This housing rides on the elbow of a robot arm and carries the forearm and four motors. The origin is on the elbow axis; x is forward, y along that axis, z up.

- Elbow reducer: body 132 mm, flange 160 on a face at y = −72, 12 M6 on 147. The lower arm's hub begins at y = −97.
- Elbow motor: 100 square, pilot 95, face at y = −17, axis at x = 76.5, shaft toward −y into oil.
- Cable tube: 38 mm across, on the elbow axis; it passes from the oil to the motors' room through a 52 mm seal.
- Forearm spindle: along x at z = 115. Its front taper bearing, 50 x 90 x 21.75, ends at x = 202, between 72 and 90 mm seals.
- Three 60 mm square motors hang inside from a plate at x = −86.
- Motors must pass an opening at y = 150.
- Stop blocks on an ear of the lower arm, 96 to 140 mm from the elbow axis, reach from y = −112 to −84. They strike the housing when it has turned by −183° or +78° about y, counted from where the ear hangs straight below the axis.
- Peak elbow torque 660 N m; IP67; up to 95 °C at the bearing; light.
- 400 a year.

The housing hangs at the end of the lower arm, so it is aluminium A356. Its closed, many-sided room needs cores, which sand casting gives at 400 a year. General walls are 7 mm.

A wall at y = −17 parts the reducer's oil from the motors and carries the elbow motor. The reducer sits in a boss 180 mm across, whose face at y = −95 stays 2 mm off the lower arm.

The front bearing's cup is pressed 0.07 mm tight. Aluminium outgrows steel by about 0.0105 mm per metre and degree, so the fit lasts 0.07 / (90 × 0.0000105) = 74 degrees above room temperature, to about 95 °C.

The side opening is 190 x 238 mm. A 12 mm square bar crosses it and leaves 139 mm of height below for the elbow motor and 87 above for the small ones. Two lugs, 18 mm thick and joined by a curved rib, meet the stop blocks. Joints and seats are milled from four sides.

CAD program (CadQuery, mm):

```python
"""Arm housing."""

import math
import cadquery as cq

ORIGIN = cq.Vector(0, 0, 0)
X, Y, Z = cq.Vector(1, 0, 0), cq.Vector(0, 1, 0), cq.Vector(0, 0, 1)


def ring(centre, way, circle, angles):
    """Points on a bolt circle."""
    plane = facing(centre, way)
    return [plane.toWorldCoords((circle / 2 * math.cos(math.radians(a)), circle / 2 * math.sin(math.radians(a)), 0)) for a in angles]


def facing(at, way):
    return cq.Plane(at, Y if abs(way.x) > 0.99 else X, way)


def evenly(count, first=0):
    return [first + 360 * k / count for k in range(count)]


PITCH = {4: 0.7, 5: 0.8, 6: 1, 8: 1.25, 10: 1.5}
TAP_DRILL = {4: 3.3, 5: 4.2, 6: 5, 8: 6.8, 10: 8.5}
LEAD_IN = 0.5
SPOT_FACE = 1.5  # depth of a screw head's seat in a cast skin
SLIP, WIDE_SLIP = 0.03, 0.08  # play of a spigot, and of one over 100 across
FIRM = 0.07  # interference of a bearing cup that stays tight in aluminium up to 95 C
GAUGE_PIN, MARK_D, MARK_DEPTH = 8, 3, 0.5
GASKET_GAP = 1.2
ELBOW_RISE = 115
TRAVEL_3 = (-180, 75)
OVERRUN_3 = 3  # from there to the mechanical stops


def roll(x):
    return cq.Vector(x, 0, ELBOW_RISE)


MOTOR_3_PILOT, MOTOR_3_CIRCLE, MOTOR_3_SHAFT_LENGTH = 95, 115, 40  # pilot and bolt circle of flange F115 in IEC 60072, but with M6 screws
MOTOR_FLANGE = 12
MOTOR_PILOT = 3
PILOT_RING, PILOT_RING_ROOM = (64, 3), 2.3  # the O-ring under the elbow motor's pilot, and the height of its room
REDUCER_3_BODY, REDUCER_3_FLANGE, REDUCER_3_FLANGE_TO = 132, 160, 34
GAUGE_3 = 118
HUB_3_SEAT = -106
ELBOW_DAMPER_INNER, ELBOW_DAMPER_OUTER, ELBOW_DAMPER_THICK = 96, 140, 20  # radii from the axis
EAR_HALF = 15
HOUSE_SECTION = [(-81, 34, 30), (147, 34, 30), (147, 188, 34), (92, 242, 34), (-48, 242, 34), (-81, 192, 34)]
HOUSE_REAR, HOUSE_FRONT, HOUSE_WALL, HOUSE_RIM = -86, 182, 7, 14
MOTOR_BOX = [(-70, 70), (-72, 30, 3), (-102, 28, 16), (-102, -62, 24), (-52, -102, 30), (62, -102, 30), (146, -62, 24), (146, 70)]
MOTOR_BOX_ROOM = [(-62, 80), (-66, 23, 6), (-95, 21, 10), (-95, -59, 18), (-50, -95, 24), (60, -95, 24), (139, -58, 18), (139, 80)]
MOTOR_BOX_FROM, MOTOR_BOX_TO = -62, 145
NOSE_FACE = 212
NOSE = [(0, 120), (78, 120), (93, 172, 30), (89, NOSE_FACE), (0, NOSE_FACE)]
NOSE_ROOM = [(54, 160), (72, 160), (80, 185, 8), (80, 204, 5), (54, 204, 5)]
ELBOW_BOSS_D, ELBOW_BOSS_FACE, GEAR_WALL = 180, -95, -17
LIFT_POCKET, LIFT_POCKET_D = cq.Vector(28, -52, 186), 88
HOUSE_KNOB = cq.Vector(-76, -57, -66)
ELBOW_FLUTES, ELBOW_FLUTE_D = ring(Y * ELBOW_BOSS_FACE, Y, 170, range(135, 226, 15)), 16
HOUSE_BOSS_D, SLOPE_BOSS, SLOPE_WAY = 16, cq.Vector(108, -72, 212), cq.Vector(0, -50, 33).normalized()
FLANK_PAD = [(88, 133, 12), (88, 107, 12), (122, 104, 10), (142, 68, 12), (166, 82, 12), (138, 133, 12)]
FLANK_BOSSES = [cq.Vector(x, -86, 120) for x in (101, 129)]
HOUSE_LUG_THICK, HOUSE_LUG_FACE, HOUSE_RIB = 18, -111, (116, 126, -104)  # the stop lugs of axis 3; radii and face of the rib between them
SIDE_OPENING = [(-52, -56, 14), (-34, -78, 14), (56, -78, 14), (138, -54, 4), (138, 160, 14), (-52, 160, 14)]  # motors 3 to 6 pass it
SIDE_BAR = (61, 73)  # across it
SIDE_FACE = 150
SIDE_RIM = 14
SIDE_COVER_FLANGE = 6
VALVE_AT, VALVE_LENGTH = cq.Vector(-22, 26, 245), 76
TOOL_POST = cq.Vector(HOUSE_FRONT + 4, 100, 188)
CASE_3_LEVEL = HUB_3_SEAT + REDUCER_3_FLANGE_TO
PLATE_LUGS, PLATE_LUG = [(-61, 175, 180), (36, 222, 90), (126, 152, 0), (122, 56, -45), (62, 54, -90), (-58, 57, -135)], (26, 16)
PLATE_DOWELS = [cq.Vector(HOUSE_REAR, -74, 150), cq.Vector(HOUSE_REAR, 140, 135)]
GEAR_3_MODULE, CENTRE_3_TEETH, PINION_3_TEETH = 1.5, 80, 22
MOTOR_3_AT = cq.Vector(GEAR_3_MODULE * (CENTRE_3_TEETH + PINION_3_TEETH) / 2, GEAR_WALL, 0)
TUBE_SEAL_3, TUBE_SEAL_3_DEPTH = (38, 52, 7), 13

# Screws: spots, way, size, length, grip
PLATE_SCREWS = ([cq.Vector(HOUSE_REAR, y, z) for y, z, _ in PLATE_LUGS], -X, 5, 16, 4.5)
SIDE_COVER_SCREWS = ([cq.Vector(x, SIDE_FACE, z) for x, z in ((-60, -40), (-60, 45), (-60, 130), (-5, 168), (90, 168), (146, 130), (146, 45), (146, -40), (60, -84.5), (-15, -86))],
                     Y, 5, 16, SIDE_COVER_FLANGE - SPOT_FACE + GASKET_GAP)
CASE_3_SCREWS = (ring(Y * CASE_3_LEVEL, Y, 147, evenly(12, 15)), -Y, 6, 25, 14)
VALVE_SPOTS = [VALVE_AT + Y * y for y in (-37, 37)]
VALVE_SCREWS = (VALVE_SPOTS, Z, 6, 12, 4)
EARTH_SCREW = ([cq.Vector(-48, GEAR_WALL, -8)], Y, 4, 8, 0)
SLEEVE_SCREWS = (ring(Y * GEAR_WALL, Y, 64, (70, 180, 290)), Y, 4, 10, 4)
MOTOR_3_SCREWS = (ring(MOTOR_3_AT, Y, MOTOR_3_CIRCLE, evenly(4, 45)), Y, 6, 20, MOTOR_FLANGE)

VENT_PLUGS_3 = ring(Y * GEAR_WALL, Y, 104, (110, 230))  # their holes also serve the milling fixture
OIL_PLUGS_3 = {40: cq.Vector(0, -41, -102), 54: cq.Vector(40, -41, -102)}  # by depth; they drain with the forearm ahead, and fill with it swung back
FRONT_CONE = 202
FRONT_TAPER_OUTSIDE, FRONT_TAPER_WIDTH = 90, 21.75  # 30210
NOSE_SEAL, NOSE_SEAL_AT, NOSE_HUB = (48, 72, 8), 162, 158
NOSE_PORTS, NOSE_PORT_RADIUS, NOSE_PORT_D = [(174.5, -Z), (200.5, Y)], 95, 16


def outline(corners, plane=cq.Plane.XY(), grow=0):
    """A closed face through (u, v) or (u, v, corner radius)."""
    face = cq.Face.makeFromWires(cq.Wire.makePolygon([cq.Vector(c[0], c[1], 0) for c in corners], close=True))
    for u, v, radius in (c for c in corners if len(c) > 2):
        corner = min(face.Vertices(), key=lambda p: (p.Center() - cq.Vector(u, v, 0)).Length)
        face = face.fillet2D(radius, [corner])
    if grow:
        face = cq.Face.makeFromWires(face.outerWire().offset2D(grow, "arc")[0])
    return face.moved(cq.Location(plane))


def across(y):
    return cq.Plane(Y * y, X, -Y)


def spin(profile, at=ORIGIN, way=Z):
    """Revolves (radius, height) about a line."""
    side = facing(at, way).xDir
    face = outline(profile, cq.Plane(at, side, side.cross(way)))
    return cq.Workplane(obj=cq.Solid.revolve(face, 360, at, at + way))


def boss(spots, way, d, height):
    spots = spots if isinstance(spots, list) else [spots]
    return cq.Workplane().newObject([cq.Solid.makeCylinder(d / 2, height).moved(cq.Location(facing(p, way))) for p in spots])


def pip(top, way, d):
    """A low cast boss, with draft and a rounded edge."""
    return spin([(0, 0), (d / 2, 0, 2), (d / 2 + 1, 8), (0, 8)], top, -way)


def slab(face, way, height, edge=0):
    """Extrudes a face; edge rounds the far end, or both ends if it is a pair."""
    prism = cq.Workplane(obj=cq.Solid.extrudeLinear(face, way * height))
    for far, radius in zip((False, True), edge if isinstance(edge, tuple) else (0, edge)):
        if radius:
            prism = prism.faces(cq.selectors.DirectionMinMaxSelector(way, far)).edges().fillet(radius)
    return prism


def block(at, way, length, width, radius, height):
    return cq.Workplane(facing(at, way)).sketch().rect(length, width).vertices().fillet(radius).finalize().extrude(height)


def seat(floor, way, d, height, fit=False):
    r = d / 2
    mouth = [(r, height - LEAD_IN), (r + LEAD_IN, height)] if fit else [(r, height)]
    return spin([(0, 0), (r, 0), *mouth, (0, height)], floor, way)


def holes(spots, way, d, depth, thread=0):
    """Plain holes, or tapped ones if they have a length of thread."""
    r = d / 2
    core = [(r, -thread), (TAP_DRILL[d] / 2, -thread), (TAP_DRILL[d] / 2, -depth)] if thread else [(r, -depth)]
    half = [(0, LEAD_IN), (r, LEAD_IN), *core, (0, -depth)]
    return cq.Workplane().newObject([spin(half, p, way).val() for p in spots])


def machine(part, tools):
    """Takes seats or holes out of the part."""
    return part.cut(cq.Workplane().newObject([solid for tool in tools for solid in tool.vals()]))


def threaded(spots, way, size, reach):
    """Tapped holes for screws that go in by reach."""
    thread = math.ceil(2 * (reach + 2 * PITCH[size])) / 2
    return holes(spots, way, size, thread + math.ceil(4 * PITCH[size]) / 2, thread)


def tapped(screws):
    spots, way, size, length, grip = screws
    return threaded(spots, way, size, length - grip)


def ring_room(motor_at, way):
    """The recess for the O-ring under a motor's pilot."""
    depth = MOTOR_PILOT + PILOT_RING_ROOM
    return seat(motor_at - way * depth, way, PILOT_RING[0] + 2 * PILOT_RING[1], depth - 4)


def stop_face(side):
    """The place where the damper lands at one end of the travel: x runs out from the axis, z into the lug."""
    angle = TRAVEL_3[side > 0] + side * OVERRUN_3
    return cq.Location(ORIGIN, Y, -angle) * cq.Location(cq.Plane(X * (side * (EAR_HALF + ELBOW_DAMPER_THICK)), -Z, X * side))


def on_face(place, *corners):
    """Corners (along, into, corner radius) of a lug as corners (x, z, corner radius)."""
    points = [(place * cq.Location(cq.Vector(along, 0, into))).toTuple()[0] for along, into, _ in corners]
    return [(p[0], p[2], corner[2]) for p, corner in zip(points, corners)]


def house_section(x, grow=0):
    return outline(HOUSE_SECTION, cq.Plane(X * x, Y, X), grow)


def plate_lugs(height):
    length, width = PLATE_LUG
    return [
        cq.Workplane(facing(cq.Vector(HOUSE_REAR, y, z), X)).transformed(rotate=(0, 0, angle)).center((length - width) / 2, 0).slot2D(length, width).extrude(height)
        for y, z, angle in PLATE_LUGS
    ]


def housing_room():
    """The cored space, less the bosses and lugs that stand in it."""
    room = (
        slab(house_section(HOUSE_REAR + 19, -HOUSE_WALL), X, HOUSE_FRONT - HOUSE_REAR - 19 - HOUSE_WALL, 20)
        .union(slab(outline(MOTOR_BOX_ROOM, across(MOTOR_BOX_FROM + HOUSE_WALL)), Y, MOTOR_BOX_TO - MOTOR_BOX_FROM - 2 * HOUSE_WALL, (8, 3)))
        .cut(slab(outline(SIDE_OPENING, across(SIDE_FACE), SIDE_RIM + 1), -Y, 17))
        .union(slab(outline(SIDE_OPENING, across(SIDE_FACE)), -Y, 18))
        .union(slab(house_section(HOUSE_REAR, -HOUSE_RIM), X, 20))
        .union(spin(NOSE_ROOM, roll(0), X))
        .cut(boss(LIFT_POCKET + Y * 6, -Y, LIFT_POCKET_D + 14, 40))
        .cut(boss(VALVE_SPOTS, -Z, 18, 17))
    )
    for lug in plate_lugs(19):
        room = room.cut(lug)
    room = room.cut(block(cq.Vector(40, SIDE_FACE - 5, sum(SIDE_BAR) / 2), -Y, 220, SIDE_BAR[1] - SIDE_BAR[0], 1, 12))
    for depth, spot in OIL_PLUGS_3.items():
        room = room.cut(boss(spot, Z, 20, depth))
    return room


def arm_housing_casting():
    house = slab(house_section(HOUSE_REAR), X, HOUSE_FRONT - HOUSE_REAR, 27)
    nose = spin(NOSE, roll(0), X)

    def on_seam(edge):
        middle = cq.Vertex.makeVertex(*edge.positionAt(0.5).toTuple())
        return all(middle.distance(body.val()) < 1e-3 for body in (house, nose))

    housing = house.union(nose).edges().filter(on_seam).fillet(16)
    housing = housing.union(slab(outline(MOTOR_BOX, across(MOTOR_BOX_FROM)), Y, MOTOR_BOX_TO - MOTOR_BOX_FROM, (14, 8)))
    housing = housing.union(slab(outline(SIDE_OPENING, across(SIDE_FACE), SIDE_RIM), -Y, 17))
    for side in (1, -1):
        inner, outer = ELBOW_DAMPER_INNER - 2, ELBOW_DAMPER_OUTER + 2
        lug = on_face(stop_face(side), (inner, 0, 3), (outer, 0, 3), (outer - 14, HOUSE_LUG_THICK, 6), (inner, HOUSE_LUG_THICK, 6))
        housing = housing.union(slab(outline(lug, across(-48)), -Y, -48 - HOUSE_LUG_FACE, 2))
    inner, outer, face = HOUSE_RIB
    rib = outline([(inner, -56), (inner, face, 3), (outer, face, 3), (outer, -56)]).rotate(ORIGIN, Y, -12)
    housing = housing.union(cq.Workplane(obj=cq.Solid.revolve(rib, 52, ORIGIN, -Y)))
    housing = housing.union(block(cq.Vector(0, HOUSE_SECTION[0][0], 12 - GAUGE_3), Y, 24, 46, 11, 16))
    housing = housing.union(slab(outline(FLANK_PAD, across(HOUSE_SECTION[0][0] + 4)), -Y, 6, 1.5))
    for top, way in [(SLOPE_BOSS, SLOPE_WAY)] + [(spot, -Y) for spot in FLANK_BOSSES]:
        housing = housing.union(pip(top, way, HOUSE_BOSS_D))
    housing = housing.union(boss(ELBOW_FLUTES, Y, ELBOW_FLUTE_D, 38))

    housing = housing.cut(housing_room())

    housing = (
        housing
        .union(spin([(0, ELBOW_BOSS_FACE), (ELBOW_BOSS_D / 2, ELBOW_BOSS_FACE), (ELBOW_BOSS_D / 2 + 1, -52, 4), (73, -52, 4), (73, GEAR_WALL, 4), (0, GEAR_WALL)], way=Y))
        .union(block(MOTOR_3_AT + X * 6, -Y, 118, 106, 10, 20))
        .union(boss(MOTOR_3_AT, -Y, 60, 41))
        .union(boss(roll(NOSE_HUB), X, 90, NOSE_FACE - NOSE_HUB))
        .union(boss(roll(172), X, 110, NOSE_FACE - 172))
    )
    for x, way in NOSE_PORTS:
        housing = housing.union(boss(roll(x), way, NOSE_PORT_D, NOSE_PORT_RADIUS))
    return (
        housing
        .union(spin([(0, -6), (14, -6), (12, 12, 7), (0, 12)], HOUSE_KNOB, -Y))
        .union(block(VALVE_AT, -Z, VALVE_LENGTH, 92, 8, 6))
        .union(boss(TOOL_POST, -X, 18, 18))
        .cut(spin([(0, 0), (LIFT_POCKET_D / 2 - 2, 0, 6), (LIFT_POCKET_D / 2, 40), (0, 40)], LIFT_POCKET, -Y))
        .union(block(LIFT_POCKET, -Y, LIFT_POCKET_D + 2, 10, 2, 12))  # the rib across the pocket
        .cut(spin([(0, -96), (79, -96), (79, CASE_3_LEVEL - 3), (63, CASE_3_LEVEL - 3), (63, -35), (22, -35), (22, 0), (0, 0)], way=Y))
        .cut(spin([(0, NOSE_HUB), (32, NOSE_HUB), (32, 183), (40, 183), (40, 220), (0, 220)], roll(0), X))
    )


HOUSE_POST = cq.Vector(4, GEAR_WALL, 47)  # its hole is short, as the oil of axis 3 lies behind this wall
ARM_HOUSING_SEATS = [
    seat(Y * CASE_3_LEVEL, -Y, REDUCER_3_FLANGE + 4, CASE_3_LEVEL - ELBOW_BOSS_FACE),
    seat(Y * -32, -Y, REDUCER_3_BODY + WIDE_SLIP, -32 - CASE_3_LEVEL, True),
    seat(Y * (GEAR_WALL - TUBE_SEAL_3_DEPTH), Y, TUBE_SEAL_3[1], TUBE_SEAL_3_DEPTH, True),
    seat(MOTOR_3_AT - Y * 4, Y, MOTOR_3_PILOT + SLIP, 4, True), ring_room(MOTOR_3_AT, Y),
    seat(roll(FRONT_CONE - FRONT_TAPER_WIDTH), X, FRONT_TAPER_OUTSIDE - FIRM, NOSE_FACE - FRONT_CONE + FRONT_TAPER_WIDTH, True),
    seat(roll(NOSE_SEAL_AT), X, NOSE_SEAL[1], FRONT_CONE - FRONT_TAPER_WIDTH - NOSE_SEAL_AT, True),
]
ARM_HOUSING_HOLES = [
    tapped(CASE_3_SCREWS),
    holes([MOTOR_3_AT], Y, 42, 32), holes([MOTOR_3_AT], Y, 26, MOTOR_3_SHAFT_LENGTH + 1),
    tapped(SIDE_COVER_SCREWS),
    tapped(PLATE_SCREWS), holes(PLATE_DOWELS, -X, 5, 10), tapped(VALVE_SCREWS), holes([cq.Vector(0, HOUSE_SECTION[0][0], -GAUGE_3)], -Y, GAUGE_PIN, 16),
]
GEAR_WALL_HOLES = [tapped(MOTOR_3_SCREWS), tapped(SLEEVE_SCREWS), tapped(EARTH_SCREW)]
ARM_HOUSING_JIG_HOLES = [
    threaded(VENT_PLUGS_3, Y, 10, 19), *[holes([spot], -Z, 10, depth, 11) for depth, spot in OIL_PLUGS_3.items()],
    holes([HOUSE_POST], Y, 8, 11, 8.5), threaded([TOOL_POST], X, 8, 8), holes(FLANK_BOSSES, -Y, 6, 8, 6),
    holes([roll(NOSE_FACE - 5) + Z * 89.5], Z, MARK_D, MARK_DEPTH),
    *[holes([roll(x) + way * NOSE_PORT_RADIUS], way, 6, NOSE_PORT_RADIUS - NOSE_SEAL[1] / 2 + 3, 8) for x, way in NOSE_PORTS],
]

housing = arm_housing_casting()
housing = machine(housing, ARM_HOUSING_SEATS)
housing = machine(housing, ARM_HOUSING_HOLES + GEAR_WALL_HOLES + ARM_HOUSING_JIG_HOLES)

result = housing
```
